Wanted: a mount for a plain switch of 4 mm diameter on the end face of a flat gripper. Only one screw can be spared for it.

Positions are from the end face's centreline and down from the gripper's mounting face.

- An M3 thread lies 1.5 mm to the front and 4.9 mm down.
- A plain hole, 2.5 mm in diameter and 3 mm deep, lies on the centreline 11.5 mm down.
- The switch stands upright, its axis 7.5 mm out from the end face and 3.5 mm to the rear. It looks down at a flag on the jaw.
- A robot plate covers the mounting face, so nothing may rise above it.
- The mount must not turn when the screw is tightened, and the switch must hold at any height.
- Light loads, oil mist. 10,000 a year.

With one screw, holding and clamping have to be the same act. I saw a 0.5 mm slit through the switch's 4.05 mm seat and on past the screw. The screw then pulls the outer half onto the switch and the whole bracket onto the gripper. The price is that the bracket loosens whenever the switch is set.

The slit stops 2.7 mm from the front side, which is the hinge. A pocket from below thins it to about 2.1 mm over most of its height, so it bends more easily. A moulded peg of 2.4 mm on a small lug fits the plain hole and keeps the bracket from turning.

It is PA6 with 30 % glass, moulded with 1 degree of draft, 12.5 mm deep and 20 mm wide. Its top stays 0.3 mm below the mounting face. Two cores from the gripper's side hollow the thick part. The screw's head is sunk by 1 mm.

The part in FreeCAD (millimetres):

```python
"""C dark bracket. The origin is the middle of the gripper's mounting face, with z up and y to the rear; the end face lies at x = 40."""

import math
import FreeCAD as App
import Part
from FreeCAD import Vector

CLEAR = {2: 2.4, 2.5: 2.9, 3: 3.4, 4: 4.5, 6: 6.6}  # ISO 273 medium
LEAD = 0.3  # radius on the edges of the outer face
DRAFT, MOULD_R = 1, 0.7  # on mouldings and die castings: degrees, and the radius of corners
LEFT = Vector(-1, 0, 0)

C_LENGTH = 80
C_THICK = 39
C_END, C_FACE = C_LENGTH / 2, C_THICK / 2
C_SWITCH, C_SWITCH_Y = 4.05, 3.5  # seat of a 4 mm proximity switch, over the flag
C_BRACKET_END, C_BRACKET_Y, C_BRACKET_LEVELS = 52.5, 10, (0.3, 9.5)
C_BRACKET_SCREW, C_BRACKET_SINK = (-1.5, 4.9), 1
C_BRACKET_LUG, C_PEG, C_PEG_AT = (4, 1.2), (2.4, 2.5), (0, 11.5)  # the lug's width and thickness; its peg keeps the bracket from turning
C_BRACKET_POCKET = (42, 48.2, -7.8, -4.6, 7)  # limits and depth, in the underside
C_BRACKET_CORES = ((1.6, 5.4, 2, 7.8, 4.2), (6.6, 8.6, 2, 7.8, 10.5))  # limits and depth, from the body's side
C_SENSOR_X, C_SLIT, C_SLIT_Y = 47.5, 0.5, -7.2
C_BRACKET_SEAT = 6.4  # diameter of the screw head's counterbore


def narrowing(length):
    """What the draft takes off each side over a length."""
    return length * math.tan(math.radians(DRAFT))


def outline(centres, r, z):
    """A closed wire of equal arcs about the centres, anticlockwise from +x, joined by lines."""
    turn = 360 / len(centres)
    arcs = [
        Part.makeCircle(r, Vector(u, v, z), Vector(0, 0, 1), i * turn, (i + 1) * turn)
        for i, (u, v) in enumerate(centres)
    ]
    edges = []
    for arc, following in zip(arcs, arcs[1:] + arcs[:1]):
        edges += [arc, Part.makeLine(arc.Vertexes[-1].Point, following.Vertexes[0].Point)]
    return Part.Wire(edges)


def tapered(centres, r, height):
    """A drafted block that rises from z = 0 and narrows upward."""
    return Part.makeLoft(
        [outline(centres, r, 0), outline(centres, r - narrowing(height), height)], True, True
    )


def span(u0, u1, v0, v1, height):
    """A drafted block with rounded corners, by the limits of its base."""
    r = MOULD_R
    return tapered(
        [(u1 - r, v1 - r), (u0 + r, v1 - r), (u0 + r, v0 + r), (u1 - r, v0 + r)], r, height
    )


def from_end(shape):
    """Stands a block on the end face: its x, y and z become y, z and x."""
    place = App.Placement(Vector(C_END, 0, 0), App.Rotation(Vector(1, 1, 1), 120))
    return shape.transformed(place.toMatrix())


def c_bracket_hollows():
    """What is hollowed from the dark bracket's underside: a pocket, and the switch's seat."""
    top, bottom = C_BRACKET_LEVELS
    pocket = span(*C_BRACKET_POCKET).translated(Vector(0, 0, -bottom))
    seat = Part.makeCylinder(C_SWITCH / 2, bottom - top, Vector(C_SENSOR_X, C_SWITCH_Y, -bottom))
    return [pocket, seat]


def c_dark_moulding():
    top, bottom = C_BRACKET_LEVELS
    length = C_BRACKET_END - C_END
    bracket = from_end(span(-C_BRACKET_Y, C_BRACKET_Y, -bottom, -top, length))
    outer = max(bracket.Faces, key=lambda f: f.CenterOfMass.x)
    bracket = bracket.makeFillet(LEAD, outer.Edges)

    peg_y, peg_depth = C_PEG_AT
    width, thick = C_BRACKET_LUG
    lug = from_end(tapered([(peg_y, 2 - peg_depth), (peg_y, -peg_depth)], width / 2, thick))
    peg_r, peg_length = C_PEG[0] / 2, C_PEG[1]
    peg = Part.makeCone(
        peg_r, peg_r - narrowing(peg_length), peg_length, Vector(C_END, peg_y, -peg_depth), LEFT
    )
    bracket = bracket.fuse(lug).fuse(peg).removeSplitter()

    for y0, y1, upper, lower, deep in C_BRACKET_CORES:
        bracket = bracket.cut(from_end(span(y0, y1, -lower, -upper, deep)))
    for hollow in c_bracket_hollows():
        bracket = bracket.cut(hollow)

    screw_at = Vector(C_BRACKET_END, C_BRACKET_SCREW[0], -C_BRACKET_SCREW[1])
    screw_r = CLEAR[3] / 2 - 0.1
    bracket = bracket.cut(
        Part.makeCone(screw_r, screw_r + narrowing(length), length, screw_at, LEFT)
    )
    return bracket.cut(Part.makeCylinder(C_BRACKET_SEAT / 2, C_BRACKET_SINK, screw_at, LEFT))


# sawn slit
slit = Part.makeBox(
    C_SLIT,
    C_FACE - C_SLIT_Y,
    C_BRACKET_LEVELS[1],
    Vector(C_SENSOR_X - C_SLIT / 2, C_SLIT_Y, -C_BRACKET_LEVELS[1]),
)

result = c_dark_moulding().cut(slit).removeSplitter()
Part.show(result)
```
